- Joins the eyes of steering cylinders, suspension struts and a cross rod to their lugs on a mining truck.
- Two lugs, each 40 thick and bored 80, stand 76 apart. At the rods of the steering cylinders, two pins of the ten, the second lug is a fork 50 thick. Datum: the outer face of the first lug.
- Between them turns a spherical bearing with a bore of 80 and an inner ring 74 wide. Its grease groove runs round the middle of the bore, 78 from the datum.
- A keeper plate 12 thick is screwed to the datum face, its edge 30.3 from the pin's axis. The pin may neither turn nor walk out.
- A grease nipple M10 must be reached from the far side.
- Worst load: 331 kN across the pin, reversing.
- Mud, water and shock; fitted and drawn in the workshop.
- Ten per truck, 600 a year.

At 331 kN the two shear planes see 331,000 / (2 x 5,014) = 33 MPa. Bending governs: 165.5 kN on a lever of 39.5 gives 6.5 kNm, or 130 MPa. At the fork the lugs share the load 172 to 159 kN, and bending rises to 6.9 kNm, or 139 MPa. The load reverses, so I choose 42CrMo4, turned, induction hardened and ground. The hard skin also resists fretting in lugs and ring.

The diameter is 79.9, which goes in by hand. The pin reaches 168 past the datum, 12 beyond a second lug of 40 and 2 beyond the fork, and its end tapers over 4 to find the bores. At the near end 30 stands out and carries the keeper's slot: 13 wide and cut to a flat 30 from the axis. The one plate then stops both turning and sliding.

Grease enters at the far end through an 8.5 hole 98 deep, and leaves by a 5 mm cross hole at 78, the middle of the groove. With 0.5 of play at the keeper and 1 at the ring it can be 1.5 off, and 3.5 of its width still meets a groove some 5 wide. A cross hole at 81 could be 4.5 off, and the groove all but shut. The slot lies at the first lug's outer face, away from the highest bending. The cross hole opens right at it, and in the steering pins in line with the load, so its edge sees up to 3 x 139 = 417 MPa, reversing. The core's fatigue limit is only near 450 MPa, so the hole is drilled and its edge rounded to 1 before hardening, to give the edge a hard skin too. A form cutter does the rounding, and the blunt edge that it leaves on the round pin is polished off last, as grinding would bring it back.

CAD program (CadQuery, mm):

```python
"""Link pin."""

import cadquery as cq

PIN_D, PIN_PLAY, PIN_L, PIN_OUT = 80, 0.1, 168, 30
NIPPLE_D = 10
GREASE_D = 8.5
GREASE_PAST = 8
OUTLET_D = 5
OUTLET_EDGE_R = 1
KEEPER_T = 12
KEEPER_PLAY = 0.5
KEEPER_FROM = 30

# Diameter, length, and the depth of the grease outlet, which meets the middle of the bearing's groove
LINK_PIN = (PIN_D, PIN_L, 78)


def pin_profile(d, length):
    r = (d - PIN_PLAY) / 2
    return [(0, -length), (r - 2, -length), (r, 4 - length), (r, PIN_OUT - 2), (r - 2, PIN_OUT), (0, PIN_OUT)]


def kept_pin(d, length, outlet):
    """A pin with a slot for its keeper, greased from its far end."""
    body = cq.Workplane("XZ").polyline(pin_profile(d, length)).close().revolve(360, (0, 0), (0, 1))
    slot = (
        cq.Workplane("XY")
        .box(d - KEEPER_FROM, 2 * d, KEEPER_T + 2 * KEEPER_PLAY, centered=(False, True, False))
        .edges("|Y")
        .fillet(0.5)
        .translate((KEEPER_FROM, 0, -KEEPER_PLAY))
    )
    far_end = cq.Workplane("XY", origin=(0, 0, -length))
    grease = far_end.circle(GREASE_D / 2).extrude(length - outlet + GREASE_PAST)
    nipple = far_end.circle(NIPPLE_D / 2).extrude(12)
    # The outlet, with its edge rounded as a form cutter does it
    outlet_hole = (
        cq.Workplane("XY", origin=(0, 0, -outlet))
        .moveTo(-3, 0)
        .lineTo(-3, OUTLET_D / 2)
        .lineTo(d / 2 - OUTLET_EDGE_R, OUTLET_D / 2)
        .tangentArcPoint((d / 2, OUTLET_D / 2 + OUTLET_EDGE_R), relative=False)
        .lineTo(d / 2, OUTLET_D)
        .lineTo(d / 2 + 3, OUTLET_D)
        .lineTo(d / 2 + 3, 0)
        .close()
        .revolve(360, (0, 0), (1, 0))
    )
    return body.cut(slot).cut(grease).cut(nipple).cut(outlet_hole)


result = kept_pin(*LINK_PIN)
```
